Design the lower tail of the mower's floating hood. It closes the space between the rear wheels, below the rear cover, whose edge is at z = 128.4. Datum: ground under the rear axle, x to the tail.

It stands on four tabs of the wheel arches, tops at 74.5, at (170, ±203) and (184, ±190), with 3.9 mm screws from below. The hood moves 10 mm in every level direction, and the chassis inside must not touch: its walls reach x = 165 and y = ±160, and above z = 120 two arms at y = ±62 reach x = 185.8.

The chassis also has a carrying bar, x = 191 to 207, y = ±68, z = 86 to 102. A gloved hand must get at it from behind. Don't go past x = 230 or below z = 60. Expect wet grass, sun and the odd kick; 50,000 a year.

The skirt is a U-shaped wall, 3 mm thick, from z = 75 to 128, moulded in ASA because it stays outdoors. That leaves 0.4 mm under the rear cover.

A flange along the top stiffens the wall. Its opening reaches y = ±177 and, in the middle, x = 195.8. The arms at 185.8 can therefore just use the full 10 mm of float, and the side walls have 17 mm.

A notch in the tail, about 159 mm wide and up to z = 118, gives the hand its way to the bar. It is also needed for the float: the wall stands just behind the bar, and a push from behind moves it forward over the bar, which then enters the notch. Its width follows from this: the notch's sides stand 11.3 mm from the bar's ends. In a notch 4 mm narrower they would stand only 9.3 mm away, and in a push that comes mostly from the side and a little from behind they would hit the bar up to 0.7 mm short of the full float.

Four bosses hang from the flange down to the arches' tabs. They are over 50 mm long, so each is cored from above as well, with only the lowest 16 mm sized for the screw. That keeps the walls even and the core pins short.

CAD program (CadQuery, mm):

```python
"""Rear skirt."""

import math
import cadquery as cq

SIDES = (-1, 1)  # left, right
DRAFT = 1.0
WALL = 3.0
SEAM = 0.4  # between two covers
BOSS = 8.0
PILOT = 3.0
ARCH = [
    (-147, 58, -156, 58, -162, 244, 58, 0),
    (-141, 135, -151, 138, -158, 243, 140, 40),
    (-121, 190, -131, 197, -135, 239, 200, 30),
    (-72, 236, -78, 245, -80, 235, 248, 35),
    (5, 253, 6, 264, 6, 229, 267, 40),
    (82, 235, 89, 246, 91, 226, 250, 35),
    (132, 175, 150, 182, 157, 228, 184, 40),
    (134, 73, 153, 73, 161, 231, 73, 0),
]
ARCH_INNER_Y = 186
SKIRT_PLAN = [(216, 0, 214, 0, 130), (208, 194, 206, 192, 30), (140, 244, 139, 242, 0)]
SKIRT_Z = (75, 128)
SKIRT_FEET, SKIRT_TAB_Z, SKIRT_OPENING = [(170, 203), (184, 190)], (70.5, 74.5), [(100, 178), (178, 178), (197, 159)]
HANDLE_NOTCH = (79, 118)  # half width and top; its sides clear the carrying bar's ends by more than the float of 10


def lean(height, draft=DRAFT):
    return height * math.tan(math.radians(draft))


def mirrored(points):
    """Each (x, y) on the left and on the right."""
    return [(x, s * y) for x, y in points for s in SIDES]


def whole(half):
    """A plan from its right half."""
    return [(x, -y) for x, y in half] + list(half[::-1])


def pegs(d, root, tip, points, draft=DRAFT / 2 + 0.1):
    """Drafted bosses or core pins, d across at their lower tip."""
    cone = cq.Solid.makeCone(d / 2, d / 2 + lean(root - tip, draft), root - tip)
    return cq.Workplane("XY", origin=(0, 0, tip)).pushPoints(points).eachpoint(lambda loc: cone.moved(loc), True)


def spans(points, cuts):
    """A polygon with rounded corners as Bezier spans, each a list of (index, index, share) between two of its points. Roundings may meet."""
    out, ends = [], []
    for i, (p, q) in enumerate(zip(points, points[1:])):
        a, b, length = cuts[i], cuts[i + 1], (q - p).Length
        meet = a + b > 0.8 * length
        k = 1 / (a + b) if meet else min(1 / length, 0.8 / max(a + b, 1e-9))
        ends.append(((i, i + 1, a * k), (i, i + 1, 1 - b * k), meet))
    for i, (start, end, meet) in enumerate(ends):
        if cuts[i]:
            out.append([ends[i - 1][1], (i, i, 0), start])
        if not meet:
            out.append([start, end])
    return out


def weave(rows, blends):
    """The control net of a smooth skin through rows of two points; blends round it from row to row.
    Gives the net and the index ranges of its spans."""
    rows = [[cq.Vector(*p) for p in row] for row in rows]
    parts = spans([row[0] for row in rows], blends)
    marks, ranges = [parts[0][0]], []
    for part in parts:
        ranges.append(range(len(marks) - 1, len(marks) + len(part) - 1))
        marks += part[1:]
    return [[p + (q - p) * t for p, q in zip(rows[i], rows[j])] for i, j, t in marks], ranges


def inset(net, depth):
    """The net moved against its normals, mitred at the corners."""

    def moved(i, j):
        v = net[i][1] - net[i][0]
        legs = [net[k + 1][j] - net[k][j] for k in (i - 1, i) if 0 <= k < len(net) - 1]
        normals = [u.cross(v).normalized() for u in legs]
        mean = sum(normals, cq.Vector()).normalized()
        return net[i][j] - mean * (depth * len(normals) / sum(mean.dot(n) for n in normals))

    return [[moved(i, j) for j in (0, 1)] for i in range(len(net))]


def closed_wire(line, ranges):
    """Bezier spans along a line of control points, closed by a straight edge."""
    edges = [cq.Edge.makeBezier([line[i] for i in part]) for part in ranges]
    return cq.Wire.assembleEdges(edges + [cq.Edge.makeLine(line[-1], line[0])])


def wall_form(plan, heights, depth=0):
    """What lies within a U-shaped wall, depth under its face; an inner form runs on past the foot."""
    stations = [(fx, -fy, hx, -hy, r) for fx, fy, hx, hy, r in plan[:0:-1]] + plan
    rows = [[(fx, fy, heights[0]), (hx, hy, heights[1])] for fx, fy, hx, hy, _ in stations]
    net, along = weave(rows, [s[-1] for s in stations])
    net = inset(net, depth)
    wires = [
        closed_wire([cq.Vector(row[k].x, row[k].y, z) for row in net], along)
        for k, z in enumerate((heights[0] - depth, heights[1]))
    ]
    return cq.Workplane(obj=cq.Solid.makeLoft(wires, True))


def wheel_well(side, gap=SEAM):
    """What lies under an arch's roof, and so much beyond it."""
    rows = [[(x, y, z), (x, ARCH_INNER_Y, z)] for *_, x, y, z, _r in ARCH]
    net, along = weave(rows, [row[-1] for row in ARCH])
    line = [cq.Vector(row[-1].x, side * (ARCH_INNER_Y - 4), row[-1].z) for row in inset(net, gap)]
    return cq.Workplane(obj=cq.Solid.extrudeLinear(closed_wire(line, along), [], cq.Vector(0, side * 100, 0)))


top, foot = SKIRT_Z[1], SKIRT_TAB_Z[1]
feet = mirrored(SKIRT_FEET)

skirt = wall_form(SKIRT_PLAN, SKIRT_Z).cut(wall_form(SKIRT_PLAN, (SKIRT_Z[0], top - WALL), WALL))
for s in SIDES:
    skirt = skirt.cut(wheel_well(s))

opening = (
    cq.Workplane("XY", origin=(0, 0, 60))
    .polyline(whole(SKIRT_OPENING))
    .close()
    .extrude(top + 1 - 60, taper=DRAFT)
)
notch = (
    cq.Workplane("XY", origin=(215, 0, 60))
    .rect(50 + 2, 2 * HANDLE_NOTCH[0] + 2)
    .extrude(HANDLE_NOTCH[1] - 60, taper=DRAFT)
    .faces(">Z")
    .edges()
    .fillet(8)
)
skirt = skirt.cut(opening).cut(notch)

pilots = cq.Workplane("XY", origin=(0, 0, foot)).pushPoints(feet).circle(PILOT / 2).extrude(16)
skirt = skirt.union(pegs(BOSS, top - 1, foot, feet)).cut(pilots).cut(pegs(3.6, top + 1, foot + 18, feet))

result = skirt
```
